This part closes a relay socket from below and carries it on a 35 ±0.3 mm top-hat rail with 1 mm lips, or on a panel. From the socket's axis and the panel face: the lips bear at height 3.8, and the housing's ribs end at 5.0 inside a 49.2 × 38.4 mm rim. On both sides the rim's inner face steps in to x = ±18.2 from y = -13 to -3, for a hold-down wire, and the rim runs on, 0.8 mm thick, round the panel screws' 4.4 mm slots. The housing's 2 mm pins come through at (±9.2, ±9.2) and (±13.9, ±22.7), to be headed over. Eight contacts on a 17.45 mm circle, the first at 22.5°, need support at 8.2 against 80 N in all. Eight nuts at 9.6 mm pitch, y = ±17.9, need support at 9.5 round 5.6 mm collars; screw tips reach down to 5.35. A sprung latch, 20.4 mm wide with rebated flanks, slides along y at the +y end and must stop inward at y = 24.4. M4 panel screws pass at x = ±16.4, and a 14 mm wide housing peg at y = 23.4 to 24.4. At 300 V, V-0 applies. Yearly need: 200,000.

Most of the work is standing supports on a thin plate, which suits injection moulding in PA6 V0. The plate is 1.2 mm thick, the space between rail and ribs.

A 1.8 mm post stands under each contact. A ring rib, 3 mm deep, runs beneath all eight and stiffens the plate inside the rail's trough. Tubes with a 5.9 mm bore bear on the nuts' flanges and surround the collars and screw tips, so live steel is shrouded.

The rail recess is 35.4 mm, just over the widest rail. Two hooks, each 7 mm wide, reach 1.5 mm behind one lip with a 1.2 mm slot. At the other end two ledges, 1.4 mm deep, carry the latch, and their outer ends are its stop. Hooks and ledges need slides in the mould. The feet are cored from below to keep walls even and make room for four of the staked heads.

The model, in CadQuery:

```python
"""Base."""

import math

import cadquery as cq

WIDTH = 40
LENGTH = 50.8
WALL, DRAFT, PLAY = 1.6, 0.5, 0.1
RAIL_Z = 3.8
FLOOR_Z = 11.8
BLOCK_Y = 12.2
SCREW_Y = 17.9
PITCH = 9.6
EDGE_R = 0.3
MOUNT_X, MOUNT_W = 16.4, 4.4  # slots for two M4 or 6-32 panel screws
WAIST_X, WAIST_Y = 19, 3.8  # the sides step in for a hold-down wire
NOTCH_DEPTH = 1
INNER_X = WIDTH / 2 - WALL
PIN_CIRCLE = 17.45
PIN_ANGLE = 22.5
SKIN = 1.2
SKIRT = 0.8
SLACK = 0.2
BASE_Z = RAIL_Z + SKIN
PEG_W = 14
PEG_T = 1
PEG_Y = LENGTH / 2 - NOTCH_DEPTH - PEG_T
STRIP_T = 0.8
PAD_Z = FLOOR_Z + PLAY
LEG_DROP = 2.9
RUN_Z = PAD_Z - LEG_DROP - STRIP_T
SCREW_L = 7.9
PLATE_T = 1
BEAD_H = 0.35
HEAD_Z = PAD_Z + BEAD_H + PLATE_T
FLANGE_T = 1.6
FLANGE_Z = PAD_Z - STRIP_T - FLANGE_T
RECESS = 35.4
LIP_SLOT = 1.2
HOOK_REACH = 1.5
HOOK_LAND = 0.5
FOOT_Y, FOOT_STEP, HOOK_Z = RECESS / 2, 0.4, RAIL_Z - LIP_SLOT
STUD_Y, STUD_L, STUD_W, STUD_NOTCH = 7.1, 4.2, 3.6, 2
HOOK_X, HOOK_W = 13.5, 7
TUBE_D, TUBE_BORE, TIP_ROOM, POST_D = 7.25, 5.9, 0.6, 1.8
FRAME_H, GUIDE_Y, GUIDE_W, GUIDE_H = 3, 24.4, 1.4, 1.5
STAKE_HOLE = 2.2
STAKE_ROOM = 3.7
RIB_STAKE, FOOT_STAKE = (9.2, 9.2, RAIL_Z), (13.9, 22.7, HOOK_Z)  # the rail's lip passes between head and hook
LATCH_W, LATCH_PLAY = 20.4, 0.2
TERMINALS = [(end * (k - 1.5) * PITCH, end * SCREW_Y) for end in (1, -1) for k in range(4)]
SIDES = (1, -1)
STAKES = [(s * x, end * y) for x, y, _ in (RIB_STAKE, FOOT_STAKE) for s in SIDES for end in SIDES]


def span(x0, x1, y0, y1):
    """A rectangle between two pairs of limits."""
    return cq.Sketch().push([((x0 + x1) / 2, (y0 + y1) / 2)]).rect(abs(x1 - x0), abs(y1 - y0)).reset()


def drafted(sketch, z0, z1, angle=DRAFT):
    """The sketch extruded from z0 to z1, narrowing toward z1 by the mould's draft."""
    return cq.Workplane("XY", origin=(0, 0, z0)).placeSketch(sketch).extrude(z1 - z0, taper=angle)


def drafted_pin(diameter, z0, z1, angle=DRAFT):
    """A round pin from z0 to z1, narrowing toward z1 by the mould's draft."""
    height = abs(z1 - z0)
    tip_r = diameter / 2 - height * math.tan(math.radians(angle))
    return cq.Solid.makeCone(diameter / 2, tip_r, height, cq.Vector(0, 0, z0), cq.Vector(0, 0, z1 - z0))


edge_x, edge_y, channel = INNER_X - SKIN / 2, FOOT_STAKE[1] + STAKE_ROOM / 2, LATCH_W / 2 + LATCH_PLAY

# The housing's outline, with its waist and mounting slots
inset = SKIRT + PLAY
base = (
    cq.Workplane("XY", origin=(0, 0, RAIL_Z))
    .rect(WIDTH - 2 * inset, LENGTH - 2 * inset)
    .extrude(SKIN)
    .edges("|Z")
    .fillet(EDGE_R)
)
for s in SIDES:
    waist = span(s * (WAIST_X - inset), s * WIDTH, -BLOCK_Y - inset, inset - WAIST_Y)
    base = base.cut(drafted(waist, RAIL_Z, BASE_Z, 0))
slot_w = MOUNT_W + 2 * inset
slots = (
    cq.Workplane("XY", origin=(0, 0, RAIL_Z))
    .pushPoints([(s * WIDTH / 2, 0) for s in SIDES])
    .slot2D(WIDTH - 2 * MOUNT_X + slot_w, slot_w)
    .extrude(SKIN)
)
base = base.cut(slots)

# Room for the peg
peg_x, peg_y = PEG_W / 2 + 2 * LATCH_PLAY, PEG_Y - LATCH_PLAY
base = base.cut(drafted(span(-peg_x, peg_x, peg_y, peg_y + 2 * PEG_T), RAIL_Z, BASE_Z, 0))

# Feet at both ends of the rail recess, and studs that stand in the rail's trough
foot_x, foot_end = WIDTH / 2 - PLAY, LENGTH / 2 - PLAY
foot = span(-foot_x, foot_x, -foot_end, -FOOT_Y).vertices("<Y").fillet(EDGE_R).reset()
base = base.union(drafted(foot, RAIL_Z, 0))
for s in SIDES:
    foot = span(s * channel, s * (WIDTH / 2 - FOOT_STEP), FOOT_Y, foot_end)
    base = base.union(drafted(foot, RAIL_Z, 0))
    for x, y in ((WAIST_X, -STUD_Y), (WIDTH / 2, STUD_Y)):
        stud = span(s * (x - STUD_W), s * x, y - STUD_L / 2, y + STUD_L / 2)
        base = base.union(drafted(stud, RAIL_Z, 0))
base = base.cut(cq.Workplane("XY", origin=(0, -STUD_Y, 0)).box(WIDTH, STUD_NOTCH, 2 * STUD_NOTCH))

# A rib in the rail's trough runs under the posts and carries the push of the pins
frame = cq.Workplane(obj=drafted_pin(PIN_CIRCLE + SKIN, RAIL_Z, RAIL_Z - FRAME_H)).cut(
    cq.Workplane(obj=drafted_pin(PIN_CIRCLE - SKIN, RAIL_Z, RAIL_Z - FRAME_H, -DRAFT))
)
base = base.union(frame)

# The feet are cored from below, with room for the staking tips
for s in SIDES:
    for coring in (
        span(s * SKIN / 2, s * edge_x, -FOOT_Y - WALL, -edge_y),
        span(s * (channel + WALL), s * edge_x, FOOT_Y + WALL, edge_y),
    ):
        coring = coring.vertices().fillet(SKIN / 2).reset()
        base = base.cut(drafted(coring, 0, HOOK_Z).faces(">Z").edges().fillet(PLAY))

# Fixed rail hooks
tip = HOOK_REACH - FOOT_Y
hook = (
    cq.Workplane("YZ", origin=(HOOK_X, 0, 0))
    .polyline([(-FOOT_Y - PLAY, 0), (tip, HOOK_Z - HOOK_LAND), (tip, HOOK_Z), (-FOOT_Y - PLAY, HOOK_Z)])
    .close()
    .extrude(HOOK_W / 2, both=True)
)
base = base.union(hook).union(hook.translate((-2 * HOOK_X, 0, 0)))

# Guides of the latch; their outer ends are its inner stop
for s in SIDES:
    guide = span(s * (channel - GUIDE_W), s * (channel + PLAY), FOOT_Y + PLAY, GUIDE_Y)
    base = base.union(drafted(guide, 0, GUIDE_H, 0))

# Posts under the strips, and tubes that hold the nuts against their ledges and shroud the screw tips
post = drafted_pin(POST_D, BASE_Z, RUN_Z)
tube = drafted_pin(TUBE_D, BASE_Z, FLANGE_Z)
well = drafted_pin(TUBE_BORE, FLANGE_Z, HEAD_Z - SCREW_L - TIP_ROOM)
posts = (
    cq.Workplane("XY")
    .polarArray(PIN_CIRCLE / 2, PIN_ANGLE, 360, 8)
    .eachpoint(lambda loc: post.moved(loc))
)
tubes = cq.Workplane("XY").pushPoints(TERMINALS).eachpoint(lambda loc: tube.moved(loc))
wells = cq.Workplane("XY").pushPoints(TERMINALS).eachpoint(lambda loc: well.moved(loc))
base = (
    base.union(posts)
    .union(tubes)
    .edges("%CIRCLE")
    .filter(lambda e: e.IsClosed() and abs(e.Center().z - BASE_Z) < PLAY)
    .fillet(SLACK)
    .cut(wells)
)

# Holes for the staking pins, which also trim the fillets at the foot of the tubes
base = base.cut(cq.Workplane("XY").pushPoints(STAKES).circle(STAKE_HOLE / 2).extrude(BASE_Z + SLACK))

result = base
```
